- Takes one motor phase from the cable's plug to a circuit board; a plastic socket is moulded over it.
- Datum: centre line of the plug's clip, x to the rear; heights are above the motor axis.
- Plug: the clip takes a blade 2.2 mm wide along x and 0.46 mm thick, tip at 32.4 mm; the blade is free above 29 mm.
- Board: stands across x from 8.1 to 9.1 mm, with a 1 mm hole at a height of 28 mm; soldered on the far side.
- Earthed housing: its floor lies at 27.9 mm as far as x = 1.8, with moulded plastic between.
- Neighbouring phases: 4 mm to each side.
- 200 V, 1.65 A continuous, 6.1 A peak.
- 180,000 a year.

Blade and tail can lie in one plane if the blade stands edge-on to the clip, so the contact is a flat blank with no bend to hold to size. Brass C260 strip of 0.46 mm has the clip's thickness; tin makes it solder well.

The foot runs at 28.8 mm, 0.9 mm above the earthed floor, until it is past the floor's end. Between x = 2.6 and 3.9 it cranks down by 1.15 mm to meet the board's hole. The tail is 0.7 mm high and measures 0.84 mm over its corners, so it enters the 1 mm hole, and it stands 0.5 mm out of the far side for the solder. It carries 1.65 / 0.32 mm² = 5 A/mm².

The blade's tip has 0.4 mm radii at the corners of its width. The clip grips across the thickness, though, and there a square tip would meet it with the full 0.46 mm and nothing to part it. So a bevel 0.12 mm deep and 0.4 mm long is coined on both faces of the tip, which leaves it 0.22 mm thick at the end. The crank's corners are rounded by 0.25 mm, and between phases there are 3.5 mm.

The part in FreeCAD (millimetres):

```python
"""Power contact."""

import FreeCAD as App
import Part
from FreeCAD import Vector

POWER_Z = -28.5
SHEETS = 58
SHEET_T = 0.35
STACK = SHEETS * SHEET_T
STACK_FRONT = -14.5
STACK_REAR = STACK_FRONT - STACK
CHEEK_H = 4.5
RING_BOARD_Z = STACK_REAR - CHEEK_H
BOARD_T = 1
PHASE_PAD_Y = 28
BLADE_W = 2.2
BLADE_T = 0.46
BLADE_TIP = 32.4
BLADE_TIP_R = 0.4
TIP_BEVEL_DEPTH, TIP_BEVEL_L = 0.12, 0.4  # coined on both faces
BLADE_ROW = 2.7
BLADE_FOOT, ROOT_H, CRANK_AT, CRANK_L, TAIL_H, TAIL_PROUD = 28.8, 1, 2.6, 1.3, 0.7, 0.5


def contact_outline():
    """The blade stands on y = 0, which lies 28.8 mm above the motor axis; the tail runs along +X, and cranks down to the circuit board."""
    w, tip, low = BLADE_W / 2, BLADE_TIP - BLADE_FOOT, PHASE_PAD_Y - TAIL_H / 2 - BLADE_FOOT
    end = POWER_Z - BLADE_ROW - RING_BOARD_Z + BOARD_T + TAIL_PROUD
    crank = [(CRANK_AT, 0), (CRANK_AT + CRANK_L, low), (CRANK_AT + CRANK_L + 0.4, low + TAIL_H), (CRANK_AT + 0.2, ROOT_H), (w, ROOT_H)]
    points = [(-w, 0), *crank[:2], (end, low), (end, low + TAIL_H), *crank[2:], (w, tip), (-w, tip), (-w, 0)]
    return Part.Face(Part.makePolygon([Vector(x, y, 0) for x, y in points]))


tip = BLADE_TIP - BLADE_FOOT
contact = contact_outline().extrude(Vector(0, 0, BLADE_T))

# round the upright edges: first the two at the tip, then all those from the root down
upright = [e for e in contact.Edges if e.BoundBox.ZLength > BLADE_T / 2]
contact = contact.makeFillet(BLADE_TIP_R, [e for e in upright if e.CenterOfMass.y > tip - 0.01])
upright = [e for e in contact.Edges if e.BoundBox.ZLength > BLADE_T / 2]
contact = contact.makeFillet(0.25, [e for e in upright if e.CenterOfMass.y < ROOT_H + 0.01])

# the tip's bevels part the plug's clip; each cut runs on past the tip at the same slope
for face, way in ((0, 1), (BLADE_T, -1)):
    bevel = [(tip - TIP_BEVEL_L, face), (tip + TIP_BEVEL_L / 2, face), (tip + TIP_BEVEL_L / 2, face + way * 1.5 * TIP_BEVEL_DEPTH)]
    profile = Part.makePolygon([Vector(-BLADE_W, y, z) for y, z in bevel + bevel[:1]])
    contact = contact.cut(Part.Face(profile).extrude(Vector(2 * BLADE_W, 0, 0)))

result = contact
Part.show(result)
```
